Finger latch of a plug-in fan module, one at each side; a technician pinches both and pulls the module out by them. Right-hand one described. Datum: middle of the module's front face, x right, y rearward, in mm.
- Runs in a 0.8 thick face sheet (y 0 to 0.8), notched from x 38 outward, 26.6 high. The side flange (x 51.2 to 52) has a window at y 2 to 8.5, 39.4 high, and is cut away 31 high in front of it.
- Moves 3 inward, to the notch's edge. Outward it must stop on a plate at x 32 to 32.8, which has slots 2.2 wide at z ±16.2, open to the front.
- Two springs, 4.5 inside, push from that plate: 8.2 long at rest, 3.3 N together, 6.9 N pinched.
- The bay's wall is at x 52.3, with windows 2 deep at 14.5 to 20.5 above and below the middle, front edge at y 2. It is cut away 24 high between them for the finger.
- Pull 30 N. At most 3 proud of the face; nothing behind y 11.
- UL 94 V-0. 200,000 a year.

At 200,000 a year one moulding can be pocket, slide and hook together. PC-ABS V0 is tough enough for a part that snaps home at every swap. The mould opens along the stroke, and one slide from behind forms the vents, the ears' hollows and the stems' necks.

The pocket is 23.8 mm high and open to the side, where the bay's wall is cut away. Two ledges reach 1.8 and 3.5 mm under the rim, so the finger that pinches can also pull. The rim stands 1.6 mm proud.

Grooves above and below run on the notch's edges with 0.2 mm of play. In the plane of the sheet the back lies at x 41, so it meets the notch after 3 mm.

Two hooks stand 2.2 mm out and hold 1.9 mm behind the bay's wall; pinched, they end 0.8 mm inside the module's side. Their rear faces are ramps that push the latch in as the module enters.

Two stems, 3.8 x 2 mm, carry the springs. Their necks fit the plate's slots, and the heads behind it are the outer stop.

CAD program (FreeCAD, mm):

```python
"""Latch."""

import FreeCAD as App
import Part
from FreeCAD import Vector
from math import atan, cos, pi, radians, sin, tan

WIDTH = 104
X = WIDTH / 2
T = 0.8
PLAY = 0.2
DRAFT = 0.6
PITCH_Z = 3.85
NOTCH_X, NOTCH_Z, RIM_Z, WINDOW_Z, WINDOW_Y = 38, 13.3, 15.5, 19.7, (2, 8.5)
RIM_X, RIM_END, RIM_H, RIM_R, RIM_BEVEL, GRIP_X, SCOOP_R, HOOK = 37.7, 50.5, 1.4, 0.7, 2.5, 44, 2.8, 2.2
VENTS, VENT_X, VENT_L, VENT_W = 6, 46.6, 4.6, 2
STROKE = 3
LATCH_WALL = 1.2
UNDERCUT = 3.5
CAGE_X = 32
STEM_Y, STEM_Z, STEM_W, STEM_T, STEM_HEAD, NECK_W, NECK_L = 5, 16.2, 3.8, 2, 2, 1.8, 4.6
BACK_X, POCKET_Z = NOTCH_X + STROKE, NOTCH_Z - PLAY - LATCH_WALL   # pinched, its back stops on the edge of the grille's notch
STEM_ZS = (-STEM_Z, STEM_Z)


def block(xs, ys, zs):
    """A box between two values on each axis."""
    size = [abs(b - a) for a, b in (xs, ys, zs)]
    return Part.makeBox(*size, Vector(min(xs), min(ys), min(zs)))


def drafted(ys, half_z, depth):
    """A block that runs inward from the latch's outer end and narrows with the draft."""
    d = depth * tan(radians(DRAFT))
    wedge = Part.makeWedge(
        ys[0], 0, -half_z, d - half_z, ys[0] + d,
        ys[1], depth, half_z, half_z - d, ys[1] - d,
    )
    return wedge.rotated(Vector(0, 0, 0), Vector(0, 0, 1), 90).translated(Vector(X, 0, 0))


def outline(end, near, far, r, y=0):
    """A trapezium in the plane of the grille, with its two inner corners rounded."""
    a = atan((far - near) / (X - end))
    center_x, center_z = end + r, near + r * tan(a) - r / cos(a)
    bend = [(center_x - r * sin(t), center_z + r * cos(t)) for t in (pi / 2, pi / 4 + a / 2, a)]
    upper = [Vector(x, y, z) for x, z in bend]
    lower = [Vector(x, y, -z) for x, z in bend]
    sides = Part.makePolygon([upper[2], Vector(X, y, far), Vector(X, y, -far), lower[2]])
    return Part.Wire([
        Part.Arc(*upper).toShape(),
        *sides.Edges,
        Part.Arc(lower[2], lower[1], lower[0]).toShape(),
        Part.LineSegment(lower[0], upper[0]).toShape(),
    ])


def latch_pocket():
    """The room for a fingertip. It steps in behind the rim, and again behind the grille's face: two ledges to pull by."""
    floor, wall = WINDOW_Y[1] - PLAY - LATCH_WALL, GRIP_X - UNDERCUT
    pocket = drafted((-PLAY - 0.1, floor), POCKET_Z, X - wall)
    edges = [e for e in pocket.Edges if e.CenterOfMass.y > 1 and e.CenterOfMass.x < X - 1]
    return pocket.makeFillet(SCOOP_R, edges).cut(
        block((wall, BACK_X + LATCH_WALL), (-1, T + PLAY + LATCH_WALL), (-POCKET_Z, POCKET_Z))
    )


def latch_mouth(grow=0, inward=0, y=0):
    """The opening in the rim, in the plane of the grille."""
    end, near, far = GRIP_X - grow - inward, POCKET_Z - 0.8 + grow, POCKET_Z - 0.2 + grow
    return outline(end, near, far, 2.5 + grow, y)


def latch_hollows():
    """What opens to the rear: the vents, the cores of the ears and the necks of the stems."""
    hollows = []
    for i in range(VENTS):
        z = (i - (VENTS - 1) / 2) * PITCH_Z
        vent = block(
            (VENT_X - VENT_L / 2, VENT_X + VENT_L / 2),
            (WINDOW_Y[1] - 3, WINDOW_Y[1]),
            (z - VENT_W / 2, z + VENT_W / 2),
        )
        hollows.append(vent.makeFillet(0.5, [e for e in vent.Edges if e.BoundBox.YLength > 1]))

    core_r = 0.6
    depth = WINDOW_Y[1] - WINDOW_Y[0] - PLAY - LATCH_WALL
    mid_x, mid_z = (BACK_X + X) / 2, (POCKET_Z + WINDOW_Z - PLAY) / 2
    half_x, half_z = (X - BACK_X - 3) / 2 - core_r, (WINDOW_Z - POCKET_Z - 3) / 2 - core_r
    for z in (-mid_z, mid_z):
        corners = [(-half_x, -half_z), (half_x, -half_z), (half_x, half_z), (-half_x, half_z), (-half_x, -half_z)]
        face = Part.Face(Part.makePolygon([Vector(mid_x + dx, WINDOW_Y[1], z + dz) for dx, dz in corners]))
        opening = face.makeOffset2D(core_r).Wires[0]
        bottom = face.makeOffset2D(core_r - depth * tan(radians(DRAFT))).Wires[0]
        hollows.append(Part.makeLoft([opening, bottom.translated(Vector(0, -depth, 0))], True, True))

    for z in STEM_ZS:
        for s in (-1, 1):
            hollows.append(
                block((CAGE_X, CAGE_X + NECK_L), (STEM_Y - STEM_T, WINDOW_Y[1]), (z + s * NECK_W / 2, z + s * (STEM_W / 2 + 0.5)))
            )
    return hollows


front, rear, ear = WINDOW_Y[0] + PLAY, WINDOW_Y[1] - PLAY, WINDOW_Z - PLAY
wall, guide, slope = NOTCH_Z - PLAY, RIM_Z - PLAY, (X - RIM_X) * tan(radians(DRAFT))

plan = Part.Face(outline(RIM_X, RIM_Z - 1, RIM_Z, 2.5))
mouth = Part.Face(latch_mouth())
profile = Part.makePolygon([
    Vector(RIM_X, -PLAY - slope, -RIM_Z),
    Vector(RIM_X, slope - PLAY - RIM_H, -RIM_Z),
    Vector(X, -PLAY - RIM_H, -RIM_Z),
    Vector(X, -PLAY, -RIM_Z),
    Vector(RIM_X, -PLAY - slope, -RIM_Z),
])
rim = (
    Part.Face(profile)
    .extrude(Vector(0, 0, 2 * RIM_Z))
    .common(plan.extrude(Vector(0, -3, 0)))
    .cut(mouth.extrude(Vector(0, -3, 0)))
)
rim_front = min(rim.Faces, key=lambda f: f.CenterOfMass.y)
rim = rim.makeFillet(RIM_R, [e for e in rim_front.Edges if e.CenterOfMass.x < X - 1])
bevel = Part.makeLoft(
    [latch_mouth(-0.1, y=0.4 - RIM_H), latch_mouth(0.3, RIM_BEVEL, y=-PLAY - RIM_H)],
    True,
)
rim = rim.cut(bevel)   # leads the finger in

# pocket wall, a rib that runs behind the grille's face, and an ear in the window, above and below
latch = drafted((-PLAY - 0.4, rear), wall, X - BACK_X)
latch = latch.makeChamfer(
    0.5,
    [e for e in latch.Edges if e.CenterOfMass.x < BACK_X + 0.01 and abs(e.CenterOfMass.z) > 0.5],
)
latch = latch.multiFuse([
    drafted((T + PLAY, rear), guide, X - BACK_X),
    drafted((front, rear), ear, X - BACK_X),
    drafted((T + PLAY, rear), wall, X - GRIP_X + UNDERCUT + LATCH_WALL),   # the pocket's inner end
])
latch = (
    latch.cut(mouth.extrude(Vector(0, -1, 0)))
    .fuse(rim)
    .cut(latch_pocket())
    .cut(block((RIM_END, X), (-3, -PLAY / 2), (-RIM_Z, RIM_Z)))
)

hooks = []
for z in (-ear, guide):   # hooks: square catch toward the front, ramp toward the rear
    profile = Part.makePolygon([
        Vector(X, front, z),
        Vector(X + HOOK, front + 0.1, z),
        Vector(X + HOOK, front + 1.8, z),
        Vector(X, rear, z),
        Vector(X, front, z),
    ])
    hook = Part.Face(profile).extrude(Vector(0, 0, ear - guide))
    tips = [e for e in hook.Edges if e.CenterOfMass.x > X + HOOK - 0.01 and e.BoundBox.ZLength > 1]
    hooks.append(hook.makeFillet(0.5, tips))

# stems carry the springs; their heads, behind the cage, are the outer stop
stem = drafted((STEM_Y - STEM_T / 2, STEM_Y + STEM_T / 2), STEM_W / 2, BACK_X - CAGE_X + STEM_HEAD)
stems = [stem.translated(Vector(BACK_X - X, 0, z)) for z in STEM_ZS]
latch = latch.multiFuse(hooks + stems).cut(latch_hollows())

result = latch.removeSplitter()
Part.show(result)
```
